- Carries a small electronics box, 0.4 kg filled, behind and below an upright plate on a hand-carried tool.
- Datum: x from the box's side wall, positive toward the box; y rearward from the plate's rear face; z from the upper plate screw.
- Plate: two M6 screws at x 21.5, z 0 and −28. The plate's side edge is at x 35.
- Box wall, in the plane x 0: three M5 screws at (y, z) = (35.1, −47.8), (55.9, −40.6) and (49.7, −56.5). The box is pitched 19 degrees.
- Another bracket ends at x −6, close beside this one. Nothing may touch it, screw heads included.
- The tool's drive adapter ends in a nose at y 75. The bracket's arm must end short of that.
- Indoor use, 60 a year.

The two faces are at right angles, one on the plate and one on the box wall, so a single bend joins them. I cut it from 5052 sheet, which takes the 6.5 mm inside radius, and anodise it.

The 4 N of weight hardly loads it. The gap decides the rest: there are 6 mm beside the box wall. A 5 mm sheet leaves 1 mm clear, but only if the M5 heads are sunk. A head 11.2 mm across needs a countersink 2.85 mm deep, which leaves 2.15 mm of straight hole beneath it.

The tab on the plate is 46 mm high, 9 mm beyond each screw, and stops 3 mm inside the plate's edge. From there the arm runs back and down to the three box holes. The pitch is in the hole pattern, so the bend itself stays a plain right angle.

CAD program (OpenSCAD, mm):

```openscad
/*
Box bracket

x is the brief's. y counts from the plate's front face, 5 mm ahead of its rear face, and z from 38 mm above the upper plate screw.
SIDE_SCREW_X, BOX_TAB_END, BOX_BRACKET_X and BOX_X count from the tool's middle, which is at x -51.
*/

$fn = 96;
eps = 0.01;

CLEAR_5 = 5.5;  // clearance holes
CLEAR_6 = 6.6;
SHEET = 5;
BEND_R = 6.5;  // the least inner radius of this sheet
SIDE_SCREW_X = 72.5;
BOX_SCREW_Z = [-38, -66];  // on the right
BOX_W = 100;
BOX_H = 54;
BOX_DRAFT = 1;
BOX_BRACKET_X = 51;  // the face on which the box's left wall lies
BOX_Y = 38;
BOX_Z = -135;
BOX_PITCH = 19;  // pitched down; sideways it is set square to the plate
WALL_SCREW_Y = 29;
WALL_SCREW_PITCH = 22;
WALL_SCREW_Z = [45, 32];  // into the bracket, two above and one below
BOX_TAB_END = 83;
BOX_TAB_EDGE = 9;
BOX_TAB_R = 3;
BOX_ARM_KNEE = 23;
BOX_ARM_SHOULDER = 50;
BOX_ARM_EDGE = 9;
BOX_ARM_CUT = 12;  // the arm ends short of the adapter's nose
BOX_ARM_R = 5;
CSK_5 = 11.2;  // countersunk heads: ISO 10642 M5
WALL_SCREWS = [for (s = [[-1, 0], [1, 0], [0, 1]])
    [WALL_SCREW_Y + s[0] * WALL_SCREW_PITCH / 2, WALL_SCREW_Z[s[1]]]];  // [y, z]

function draft_at(z) = (BOX_H - z) * tan(BOX_DRAFT);

// from the box's (y, z) to the frame's
function on_arm(y, z) =
    let (x = draft_at(z) - BOX_W / 2,
         h = z * cos(BOX_DRAFT) - x * sin(BOX_DRAFT))
    [BOX_Y + y * cos(BOX_PITCH) - h * sin(BOX_PITCH),
     BOX_Z + y * sin(BOX_PITCH) + h * cos(BOX_PITCH)];

BOX_ARM_HOLES = [for (p = WALL_SCREWS) on_arm(p[0], p[1])];
BOX_TAB_Z = [BOX_SCREW_Z[1] - BOX_TAB_EDGE, BOX_SCREW_Z[0] + BOX_TAB_EDGE];
BOX_ARM_START = 2 * SHEET + BEND_R;
end = BOX_TAB_END - BOX_BRACKET_X;

function bend_arc(r, from, to) =
    [for (i = [0:24]) let (a = from + (to - from) * i / 24)
        [BEND_R + r * cos(a), BOX_ARM_START + r * sin(a)]];

// The flat arm of the box bracket beyond its bend, as (y, z).
module box_arm_outline() {
    front = WALL_SCREW_Y - WALL_SCREW_PITCH / 2 - BOX_ARM_EDGE;
    rear = WALL_SCREW_Y + WALL_SCREW_PITCH / 2 + BOX_ARM_EDGE;
    foot = WALL_SCREW_Z[1] - BOX_ARM_EDGE;
    low = BOX_TAB_Z[0];
    high = BOX_TAB_Z[1];
    run_in = 2 * BOX_ARM_R;  // cut off again, so that the arm starts square

    difference() {
        offset(r = BOX_ARM_R) offset(delta = -BOX_ARM_R)
            offset(r = -BOX_ARM_R) offset(delta = BOX_ARM_R)
                polygon([
                    [BOX_ARM_START - run_in, low],
                    [BOX_ARM_KNEE, low],
                    on_arm(front, foot + BOX_ARM_CUT),
                    on_arm(front + BOX_ARM_CUT, foot),
                    on_arm(rear, foot),
                    on_arm(rear, BOX_H),
                    [BOX_ARM_SHOULDER, high],
                    [BOX_ARM_START - run_in, high]
                ]);
        translate([BOX_ARM_START - run_in - 1, low - 1])
            square([run_in + 1, high - low + 2]);
    }
}

module section() {
    polygon(concat(
        bend_arc(BEND_R + SHEET, 180, 270),
        [[end, SHEET], [end, 2 * SHEET]],
        bend_arc(BEND_R, 270, 180),
        [[0, BOX_ARM_START + 1], [-SHEET, BOX_ARM_START + 1]]
    ));
}

// The tab seen from the front, as (x, z), with its free corners rounded.
module tab_outline() {
    hull() {
        translate([-SHEET - 1, BOX_TAB_Z[0]])
            square([SHEET + 1, BOX_TAB_Z[1] - BOX_TAB_Z[0]]);
        for (z = [BOX_TAB_Z[0] + BOX_TAB_R, BOX_TAB_Z[1] - BOX_TAB_R])
            translate([end - BOX_TAB_R, z]) circle(BOX_TAB_R);
    }
}

module tab() {
    intersection() {
        translate([0, 0, BOX_TAB_Z[0]])
            linear_extrude(BOX_TAB_Z[1] - BOX_TAB_Z[0]) section();
        translate([0, BOX_ARM_START + 2, 0]) rotate([90, 0, 0])
            linear_extrude(BOX_ARM_START + 2) tab_outline();
    }
}

module countersunk_hole(d, head) {
    translate([0, 0, -eps]) cylinder(d = d, h = SHEET + 2 * eps);
    translate([0, 0, -eps])
        cylinder(r1 = head / 2 + eps, r2 = d / 2, h = (head - d) / 2 + eps);
}

difference() {
    union() {
        tab();
        translate([-SHEET, 0, 0]) rotate([90, 0, 90])
            linear_extrude(SHEET) box_arm_outline();
    }
    for (z = BOX_SCREW_Z)
        translate([SIDE_SCREW_X - BOX_BRACKET_X, SHEET - eps, z])
            rotate([-90, 0, 0]) cylinder(d = CLEAR_6, h = SHEET + 2 * eps);
    for (p = BOX_ARM_HOLES)
        translate([-SHEET, p[0], p[1]])
            rotate([0, 90, 0]) countersunk_hole(CLEAR_5, CSK_5);
}
```
